Rear half of a toy robot's head, which a child turns 30° each way. Heights are from the top of the trunk's neck housing, on the neck's axis; the seam runs through that axis.

The half must:
- form its share of the neck: the housing has a 10.3 mm bore, a groove for an O-ring of 10 x 1.5, a depth of 3.5 mm and, at the back below it, a stop rib 2.4 mm wide;
- leave the neck hollow for four leads;
- meet the front half, which has 2.75 mm holes at ±12.5, height 6.5, and a 5 mm screw post at height 42.5 that ends 2.4 mm behind the seam and takes a 2.3 x 8 tapping screw with a 4.4 mm head;
- hold half of two 9 mm ear spigots on the seam, height 26.5;
- hold a loudspeaker of 20 x 4 mm and let its sound out backward;
- slide off rearward under a crest that is glued to the front half and reaches 8.7 mm behind the seam.

Expect drops from a table. 100,000 a year.

Everything here can be drawn straight back from the seam, so the half is one ABS moulding with 1.7 mm walls, and half of the neck is moulded on.

The journal is 10 mm across with a 6.6 mm bore for the leads. Below the housing it widens to a 15 x 1.6 mm flange that holds the head in. The flange is cut away at the back, and the ends of that gap meet the stop rib at 30° each way.

Two 2.6 mm pegs align the halves and a single screw at the top closes them, its head sunk in a 5 mm well.

The speaker drops into a ring with 0.15 mm of play a side, rests on a ledge and is glued there. Four chevron slots, 1.6 mm wide, let the sound out; their edges lean 3° so that the mould can shut on them.

An opening under the crest's tail lets the half slide off without catching.

The part in FreeCAD (millimetres):

```python
"""Helmet back. z is the height above the robot's floor: the top of the neck housing lies at z = 213.5. y = 0 is the seam, and +y points to the back."""

import math
import FreeCAD as App
import Part
from FreeCAD import Vector


def step(centre, radius, degrees):
    """The place that lies radius away from centre, at an angle."""
    return centre[0] + radius * math.cos(math.radians(degrees)), centre[1] + radius * math.sin(math.radians(degrees))


WALL = 1.7
DRAFT, BOSS_DRAFT = 1.0, 0.6  # degrees
SHUT_OFF = 3  # degrees, on the edges of openings, where cavity and core shut on each other
PLAY = 0.15  # across, where a round fits into a hole
LEAD_IN = 0.4  # on the end of each peg, pin and post
GROOVE, GROOVE_DEPTH = 0.6, 0.35  # panel lines
FAR = 45  # clear of any shell, measured from its seam
SCREW_HOLE = 2.6
POST_D, SEAT_D, WELL_D = 5, 7.4, 5
SEAT_FLOOR, SPIGOT = 1.6, 1.2  # under the head; how far the post enters its seat
PEG_D, PEG_L = 2.6, 2.8  # pegs that locate one half on the other
JOURNAL_D = 10
JOURNAL_BORE = 6.6
COLLAR, FLANGE_GAP = 3.5, 0.25
FLANGE_D, FLANGE_T, STOP_RIB = 15, 1.6, 2.4
FLANGE_AT = COLLAR + FLANGE_GAP
HELMET_ROWS = [(221.5, 15.6, 20.6, 16.8, 1.8, 2.1), (226.5, 17.9, 23.4, 18.4, 1.75, 2.1), (232.5, 19.3, 24.7, 19.4, 1.75, 2.1), (240, 19.7, 25.2, 20, 1.75, 2.1),
               (246.5, 19.3, 24.3, 19.4, 1.8, 2.1), (252, 17.6, 22, 17.5, 1.9, 2.1), (257, 14.1, 17.7, 14, 2, 2.1), (260.5, 9.9, 12.5, 9.8, 2, 2), (262.6, 5.4, 6.8, 5.4, 2, 2), (263.3, 2, 2.5, 2, 2, 2)]
NECK_Z, NECK_TURN = 213.5, 30  # the top of the neck housing; degrees each way
NECK_PROFILE = [(0, 213.7), (6, 213.7), (14.8, 214.2), (17, 217), (18.4, 220.5), (16, 224.5), (0, 224.5)]
HELMET_RIM = [(-24, 228.6), (24, 228.6), (24, 231), (-24, 231)]
HELMET_LINE = [(11.3, 266), (11.6, 248), (13.2, 245.5), (15, 248), (15, 262)]
CHEVRONS, CHEVRON_Z, CHEVRON_PITCH, CHEVRON_W, CHEVRON_DROP, CHEVRON_SLOT = 4, 235.2, 4.6, 5, 2.6, 1.6
EAR = (0, 240)
EAR_D = 14.6
EAR_X = 19.8
EAR_NECK = 9
HELMET_SCREW, HELMET_PEGS = (0, 256), [(-12.5, 220), (12.5, 220)]
CREST_TAIL = [(8.3, -1), (8, 4), (5.3, 8.7)]  # the opening under it in the helmet's back
SPEAKER_D = 20
SPEAKER_AT = (0, 240.5)
SPEAKER_Y = 12.5


def spot(axis, level, u, v):
    """The point (u, v) of a plane across axis: (y, z) across x, (x, z) across y, (x, y) across z."""
    return Vector(*{"x": (level, u, v), "y": (u, level, v), "z": (u, v, level)}[axis])


def facing(axis, level, at, way):
    """A place whose z points along axis, to the side way."""
    # rounds about x and z start in front of the seam, so that the back half keeps their faces whole
    x_dir = {"x": Vector(0, -1, 0), "y": Vector(1, 0, 0), "z": Vector(-1, -1, 0)}[axis]
    z_dir = spot(axis, math.copysign(1, way), 0, 0)
    return App.Placement(spot(axis, level, *at), App.Rotation(x_dir, z_dir.cross(x_dir), z_dir, "ZXY"))


def slope(degrees):
    return math.tan(math.radians(degrees))


def oblong(u0, u1, v0, v1):
    return [(u0, v0), (u1, v0), (u1, v1), (u0, v1)]


def flipped(points):
    return [(-u, v) for u, v in reversed(points)]


def whole(half):
    """A symmetric outline from its right half."""
    return half + flipped(half)


def mitre(a, b, c, by):
    """The corner b of the path a, b, c, moved to its left."""
    normals = [((p[1] - q[1]) / math.dist(p, q), (q[0] - p[0]) / math.dist(p, q)) for p, q in ((a, b), (b, c)) if p != q]
    (u0, v0), (u1, v1) = normals[0], normals[-1]
    k = by / (1 + u0 * u1 + v0 * v1)
    return b[0] + (u0 + u1) * k, b[1] + (v0 + v1) * k


def grown(points, by):
    area = sum(p[0] * q[1] - q[0] * p[1] for p, q in zip(points, points[1:] + points[:1]))
    return [mitre(*corner, -by if area > 0 else by) for corner in zip(points[-1:] + points, points, points[1:] + points[:1])]


def stripe(path, width=GROOVE):
    """The outline of a band along a path."""
    bends = list(zip(path[:1] + path, path, path[1:] + path[-1:]))
    return [mitre(*bend, width / 2) for bend in bends] + [mitre(*bend, -width / 2) for bend in reversed(bends)]


def outline(axis, level, points):
    return Part.makePolygon([spot(axis, level, *p) for p in points + points[:1]])


def prism(points, axis, start, end, draft=0.0):
    """An outline extruded from start to end, narrowing by the draft."""
    if draft:
        tip = grown(points, -abs(end - start) * slope(draft))
        return Part.makeLoft([outline(axis, start, points), outline(axis, end, tip)], True, True)
    return Part.Face(outline(axis, start, points)).extrude(spot(axis, end - start, 0, 0))


def rod(d, axis, at, start, end, draft=0.0):
    """A round of diameter d at start, narrowing by the draft."""
    length = abs(end - start)
    if draft:
        solid = Part.makeCone(d / 2, d / 2 - length * slope(draft), length)
    else:
        solid = Part.makeCylinder(d / 2, length)
    return solid.transformed(facing(axis, start, at, end - start).toMatrix())


def turned(profile, axis, at, way=1):
    """A profile of (radius, level) revolved about an axis through at."""
    face = Part.Face(outline("y", 0, profile))
    solid = face.revolve(Vector(0, 0, 0), Vector(0, 0, 1), 360)
    return solid.transformed(facing(axis, 0, at, way).toMatrix())


def stud(d, axis, at, root, tip):
    """A round that is d across at its tip, has a lead-in there, and grows toward its root by the draft."""
    way, r = math.copysign(1, tip - root), d / 2
    swell = (abs(tip - root) * slope(BOSS_DRAFT), LEAD_IN * slope(BOSS_DRAFT))
    return turned([(0, way * root), (r + swell[0], way * root), (r + swell[1], way * tip - LEAD_IN), (r - LEAD_IN * slope(30), way * tip), (0, way * tip)], axis, at, way)


def flowing(rows, grow):
    """The back half of a smooth body, and a little past y = 0.
    Rows: z, half width, front depth, back depth, fullness in front, fullness behind (2 is an ellipse)."""
    def arch(z, width, depth, full, past):
        points = []
        for k in range(15):
            c, s = math.cos(k * math.pi / 14), math.sin(k * math.pi / 14)
            r = (abs(c) ** full + abs(s) ** full) ** (-1 / full)
            reach = r * s * (depth + past) - past
            swell = (1 - (past / (depth + past)) ** full) ** (-1 / full)
            points.append(Vector(r * c * (width * swell - reach * slope(DRAFT)), reach, z))
        return points

    wires = []
    for k, row in enumerate(rows):
        below, above = rows[max(k - 1, 0)], rows[min(k + 1, len(rows) - 1)]
        leans = [(above[i] - below[i]) / (above[0] - below[0]) for i in (1, 3)]
        lift = -grow * leans[0] / math.hypot(1, leans[0])
        width, back = (size + grow * math.hypot(1, lean) + lean * lift for size, lean in zip((row[1], row[3]), leans))
        points = arch(row[0] + lift, width, back, row[5], 3)
        curve = Part.BSplineCurve()
        curve.interpolate(Points=points, Parameters=[float(i) for i in range(15)])
        wires.append(Part.Wire([curve.toShape(), Part.LineSegment(points[-1], points[0]).toShape()]))
    return Part.makeLoft(wires, True, False, False, 8)


def tapered(points, draft):
    """An outline drawn out from the seam, true to size about where it meets a shell."""
    return prism(grown(points, 14 * slope(draft)), "y", -0.5 if draft < 0 else 0, 36, draft)


def half_of(shape, grow=0.0):
    """What lies behind the seam; a room (grow < 0) reaches past it."""
    start = -1 if grow < 0 else 0
    return shape.common(Part.makeBox(800, 200 - start, 800, Vector(-400, start, -400)))


def screw_seat(axis, at, meet):
    """The boss under a screw's head, with a socket that locates the post."""
    rim = meet - SPIGOT
    boss = rod(SEAT_D, axis, at, rim, FAR, -BOSS_DRAFT)
    return boss.cut([rod(POST_D + PLAY, axis, at, rim, meet), rod(SCREW_HOLE, axis, at, meet, meet + 2 * SEAT_FLOOR)])


def screw_well(axis, at, meet):
    return rod(WELL_D, axis, at, meet + SEAT_FLOOR, FAR, -BOSS_DRAFT)


def swivel_stub(start, low, high):
    """Journal and flange, along z from start. The flange is cut away so that it turns from low to high about a rib that lies along +x."""
    d, t, rib = FLANGE_D, FLANGE_T, STOP_RIB
    stub = turned([(0, start), (JOURNAL_D / 2, start), (JOURNAL_D / 2, FLANGE_AT), (d / 2, FLANGE_AT + 0.1), (d / 2, FLANGE_AT + t - 0.3), (0, FLANGE_AT + t)], "z", (0, 0))
    fan = [step((0, 0), d, -high + (high - low) * k / 4) for k in range(5)]
    first, last = (step((0, 0), rib / 2 + 0.03, angle) for angle in (-high - 90, -low + 90))
    ends = [(p[0] + q[0], p[1] + q[1]) for p, q in ((fan[0], first), (fan[-1], last))]
    gap = prism([first, ends[0], *fan[1:-1], ends[1], last, step((0, 0), -rib, -(low + high) / 2)], "z", FLANGE_AT - 1, FLANGE_AT + t + 1)
    return stub.cut(gap.cut(rod(JOURNAL_D, "z", (0, 0), 0, FAR)))


def helmet_dome(grow=0.0):
    return half_of(flowing(HELMET_ROWS, grow), grow)


def helmet_body(grow=0.0):
    neck = grown([(-5, NECK_PROFILE[0][1]), *NECK_PROFILE[1:-1], (-5, NECK_PROFILE[-1][1])], grow)
    neck = [(max(r, 0), z) for r, z in neck[:-2]] + [(neck[-2][0], NECK_PROFILE[-1][1]), (0, NECK_PROFILE[-1][1])]
    return half_of(flowing(HELMET_ROWS, grow).fuse(turned(neck, "z", (0, 0))), grow)


def neck_place():
    """The swivel's z points down, its stop rib to the back."""
    return App.Placement(Vector(0, 0, NECK_Z), App.Rotation(Vector(0, 1, 0), Vector(1, 0, 0), Vector(0, 0, -1), "ZXY"))


def helmet_openings():
    """Along the seam: for the leads and the ears; behind for the crest's tail, so that the back half comes off."""
    tail = prism(whole(CREST_TAIL), "z", HELMET_SCREW[1] + 1.5, HELMET_SCREW[1] + FAR).cut(rod(SEAT_D, "y", HELMET_SCREW, 0, FAR, -DRAFT))
    return [rod(JOURNAL_BORE, "z", (0, 0), NECK_Z - FAR, NECK_Z + 4), rod(EAR_NECK + PLAY, "x", EAR, -FAR, FAR), tail]


def helmet_windows():
    slots = [[(-CHEVRON_W, z - CHEVRON_DROP), (0, z), (CHEVRON_W, z - CHEVRON_DROP)] for z in (CHEVRON_Z + k * CHEVRON_PITCH for k in range(CHEVRONS))]
    vents = [prism(grown(stripe(slot, CHEVRON_SLOT), (SPEAKER_Y + 1.5 - HELMET_ROWS[3][3]) * slope(SHUT_OFF)), "y", SPEAKER_Y + 1.5, 30, -SHUT_OFF) for slot in slots]
    return [screw_well("y", HELMET_SCREW, SPIGOT + 1.2), *vents]


# pillars up to the seam, each with a peg
pillars = [rod(PEG_D + 1, "y", at, 0, FAR, -BOSS_DRAFT) for at in HELMET_PEGS]
pegs = [stud(PEG_D - 2 * PEG_L * slope(BOSS_DRAFT), "y", at, 0, -PEG_L) for at in HELMET_PEGS]
pads = [turned([(EAR_NECK / 2 - 1, 18.4), (EAR_D / 2 - 0.2, 16.6), (EAR_D / 2 - 0.2, EAR_X - 0.1), (EAR_NECK / 2 - 1, EAR_X)], "x", EAR, way) for way in (1, -1)]
stub = swivel_stub(-1, -NECK_TURN, NECK_TURN).transformed(neck_place().toMatrix())

half = helmet_body()
half = half.fuse([half_of(shape) for shape in (stub, *pads)]).removeSplitter()

# raised panel
half = half.fuse(helmet_dome(0.7).common(tapered(HELMET_RIM, BOSS_DRAFT))).removeSplitter()

seat = turned([(SPEAKER_D / 2 + 0.15, SPEAKER_Y - 1.5), (SPEAKER_D / 2 + 1.3, SPEAKER_Y - 1.5), (SPEAKER_D / 2 + 1.5, 25), (SPEAKER_D / 2 - 1.4, 25),
               (SPEAKER_D / 2 - 1.2, SPEAKER_Y), (SPEAKER_D / 2 + 0.1, SPEAKER_Y)], "y", SPEAKER_AT)
web = prism(oblong(-2.5, 2.5, SPEAKER_AT[1] + SPEAKER_D / 2 + 0.5, HELMET_SCREW[1] - WELL_D / 2), "y", SPEAKER_Y - 1.4, FAR, -BOSS_DRAFT)
inside = [*pillars, screw_seat("y", HELMET_SCREW, SPIGOT + 1.2), seat, web]

# sunk lines
floor = helmet_dome(-GROOVE_DEPTH)
lines = [tapered(points, -BOSS_DRAFT).cut(floor) for points in (stripe(HELMET_LINE), flipped(stripe(HELMET_LINE)))]
half = half.cut([solid for line in lines for solid in line.Solids])

half = half.cut(helmet_body(-WALL).cut(inside))
half = half.fuse(pegs).removeSplitter()
half = half.cut(helmet_openings())
half = half.cut(helmet_windows())

result = half.removeSplitter()
Part.show(result)
```
